Two side plates form the upper arm of a small robot. On the shoulder axis they need a member between them that makes them one stiff link. The near plate's inner face is the datum.

- Near end: four M3 screws on a 14 mm circle. A ball bearing, 8 mm outside and 4 mm wide, sits flush here. Its M3 screw, with a 5.5 mm head, is put in and driven from the far end.
- Far end: a servo horn, a disc 20 mm across and 2 mm thick, has its face 24.6 mm from the datum. Four M3 screws on 14 mm come through plate and horn.
- A fixed servo case comes within 10.5 mm of the axis, between 1 and 21 mm from the datum.

The horn delivers up to 1.47 N m, and the part must run true to it. Quantity 1,000 a year.

Round, coaxial and threaded at both ends, this is a turned part in 6061-T6. The bearing seat and main bore are cut in one chucking and the horn's rim in a second.

The body is 19 mm across. That leaves 1 mm of metal outside the M3 threads and 1 mm of air to the servo case. Only the last 3 mm at the far end, beyond the case, grow to 22 mm. There a rim 1 mm deep and 20.05 mm inside centres the part on the horn's edge, so the screws need not locate it.

A 6.5 mm bore runs through to the bearing. It passes the 5.5 mm screw head and its driver, and still leaves a 0.75 mm step for the outer race. The seat is cut 0.01 mm under the race for a light press.

The threads are 7 mm deep and blind, in line at both ends.

The model, in OpenSCAD:

```openscad
// Arm hub. The horn's face is z = 0; the near plate's inner face, the brief's datum, is z = 24.6.

$fn = 96;
eps = 0.01;

SHEET = 2;
M3 = 3;
M4 = 4;
TAP_DRILL = [[M3, 2.5], [M4, 3.3]];
SPACER_L = 3;
HORN_D = 20;
HORN_T = 2;
HORN_PCD = 14;
HORN_FACE = 14.7;
HORN_BACK = HORN_FACE - HORN_T;
HORN_HOLES = [[HORN_PCD / 2, 0], [0, HORN_PCD / 2], [-HORN_PCD / 2, 0], [0, -HORN_PCD / 2]];
// what a horn drives is centred on the horn's rim
HORN_POCKET = HORN_D + 0.05;
HORN_RIM_D = 22;
HORN_RIM = 1;
SPLINE_FLOAT = 0.4;  // the horn stands this far off its usual seat on the servo's spline, and slides there with no centre screw
B693 = [3, 8, 4, 4.8, 0, 0];
PRESS = -0.01;
LEAD_IN = 0.3;
TURRET_HALF = 28.7;
CRANK_X = TURRET_HALF - HORN_BACK;  // names in _X are places along the shoulder axis, plus toward the near plate
FAR_X = SPLINE_FLOAT - CRANK_X - SHEET;
NEAR_X = TURRET_HALF - HORN_FACE - SPACER_L;
ARM_HUB_X = FAR_X + SHEET + HORN_T;
ARM_HUB_D = 19;
ARM_HUB_L = NEAR_X - ARM_HUB_X;
ARM_HUB_BORE = 6.5;
ARM_HUB_COLLAR = 2;
ARM_HUB_THREAD = 7;
DRILL_POINT = 118;

// A blind hole with the drill's point, from z = 0 down.
module drilled(d, depth) {
    point = d / 2 / tan(DRILL_POINT / 2);
    rotate_extrude()
        polygon([[0, eps], [0, -depth - point], [d / 2, -depth], [d / 2, eps]]);
}

// How much deeper than its thread a blind hole is drilled.
function run_out(size) = size / 2 + 0.5;

// A tapped hole, from z = 0 down.
module blind_thread(size, depth) {
    drilled(lookup(size, TAP_DRILL), depth + run_out(size));
    translate([0, 0, -depth])
        cylinder(r = size / 2, h = depth + eps);
}

// Corners of the rim that a horn sits in, from the bore outward; the horn's face lies on z = 0.
function horn_rim(bore) =
    let (r = HORN_POCKET / 2)
    [[bore / 2, 0], [r, 0], [r, LEAD_IN - HORN_RIM], [r + LEAD_IN, -HORN_RIM], [HORN_RIM_D / 2, -HORN_RIM]];

module horn_threads() {
    for (p = HORN_HOLES)
        translate(p)
            blind_thread(M3, ARM_HUB_THREAD);
}

r = ARM_HUB_D / 2;
ring = (B693[1] + PRESS) / 2;
ring_floor = ARM_HUB_L - B693[2];

difference() {
    rotate_extrude()
        polygon(concat(horn_rim(ARM_HUB_BORE), [
            [HORN_RIM_D / 2, ARM_HUB_COLLAR],
            [r, ARM_HUB_COLLAR],
            [r, ARM_HUB_L],
            [ring + LEAD_IN, ARM_HUB_L],
            [ring, ARM_HUB_L - LEAD_IN],
            [ring, ring_floor],
            [ARM_HUB_BORE / 2, ring_floor]
        ]));
    rotate([180, 0, 0])
        horn_threads();
    translate([0, 0, ARM_HUB_L])
        horn_threads();
}
```
